A robot's drive wheel and rear castor share a rocking arm, and this part hangs the arm's pivot from the chassis. Taking the pivot pin's axis as datum, the flat underside of a 10 mm steel chassis plate lies 20 above it and is solid from 26 behind to 80 ahead; the arm runs fore and aft, is 26 wide over its bush flanges, reaches 18 above and 18 below the axis, and swings ±5° on a steel pin, 16 mm thick and 45 long, that must not turn in this part. Each pivot carries about 750 N upward, double that over a threshold, and 280 N fore and aft. The wheel and the castor stand 48 and 11 outboard of the arm's middle and share the upward load evenly, so it acts 29.5 outboard. The floor is 80 below the axis, with at least 40 to be kept clear. Two per robot make 100 a year.

The weight pushes this part up against the plate, so its cheeks can stand directly under it. The load acts 29.5 outboard, though, past the part's edge at 24, so the inner two screws must also keep the part from tipping about its outer cheek. At 1,500 N that takes 1,500 x (29.5 - 18.5) / 37 = 446 N from the two together, which is little for M6. Otherwise the screws need only resist the drive force and lifting. I mill it from 6061-T6 flat bar, 44 long, 48 wide and 51 high.

The slot is open at the top, against the plate, and 26.2 wide, which gives the arm 0.2 of side play. A 9 mm floor joins the cheeks below the arm. Its top lies 22 under the pin's axis, so the arm's 18 clears it through the ±5° swing. The underside ends 49 above the ground.

The cheeks are 10.9 thick. The 45 pin fills 9.4 of each, and the middles of these two lengths are 35.6 apart. With 1,500 N acting 29.5 outboard, the outer cheek takes 1,500 x (1/2 + 29.5 / 35.6) = 1,993 N, and the pin presses on it with 1,993 / (16 x 9.4) = 13 MPa, far below the 276 MPa at which 6061-T6 yields. The pin's hole is 0.02 under size, so the pin is held by its press fit and turns only in the arm's bushes.

Four M6 screws go up through the full height of the cheeks, on 30 x 37, beside the pin. They can be reached from below with the arm in place.

CAD program (FreeCAD, mm):

```python
"""Clevis. Hangs under the chassis plate, which lies on z = 0."""

import FreeCAD as App
import Part
from FreeCAD import Vector

DOWEL_GRIP = 0.02
CHASSIS_Z = 100
WHEEL_D = 160
ROCKER_T = 20
CLEVIS_L, CLEVIS_W, CLEVIS_H, CLEVIS_FLOOR, CLEVIS_SCREWS, CLEVIS_PIN = 44, 48, 51, 9, (30, 37), 16
BUSH_FLANGE_T = 3
CLEVIS_GAP = ROCKER_T + 2 * BUSH_FLANGE_T + 0.2
CLEAR = {2.5: 2.9, 3: 3.4, 4: 4.5, 5: 5.5, 6: 6.6, 8: 9}


def corners(dx, dy, x=0, y=0):
    return [(x + i * dx / 2, y + j * dy / 2) for i in (-1, 1) for j in (-1, 1)]


def at_height(points, z):
    return [App.Placement(Vector(x, y, z), App.Rotation()) for x, y in points]


def block(x0, x1, y0, y1, z0, z1):
    return Part.makeBox(x1 - x0, y1 - y0, z1 - z0, Vector(x0, y0, z0))


def drill(shape, places, d, depth):
    """Plain holes, each going down its place's own z."""
    rod = Part.makeCylinder(d / 2, depth, Vector(0, 0, -depth))
    return shape.cut([rod.transformed(place.toMatrix()) for place in places])


part = block(-CLEVIS_L / 2, CLEVIS_L / 2, -CLEVIS_W / 2, CLEVIS_W / 2, -CLEVIS_H, 0)
part = part.cut(block(-CLEVIS_L, CLEVIS_L, -CLEVIS_GAP / 2, CLEVIS_GAP / 2, CLEVIS_FLOOR - CLEVIS_H, 0))
part = drill(part, at_height(corners(*CLEVIS_SCREWS), 0), CLEAR[6], CLEVIS_H)
pin_place = App.Placement(Vector(0, CLEVIS_W / 2, WHEEL_D / 2 - CHASSIS_Z), App.Rotation(Vector(1, 0, 0), -90))
part = drill(part, [pin_place], CLEVIS_PIN - DOWEL_GRIP, CLEVIS_W)

result = part
Part.show(result)
```
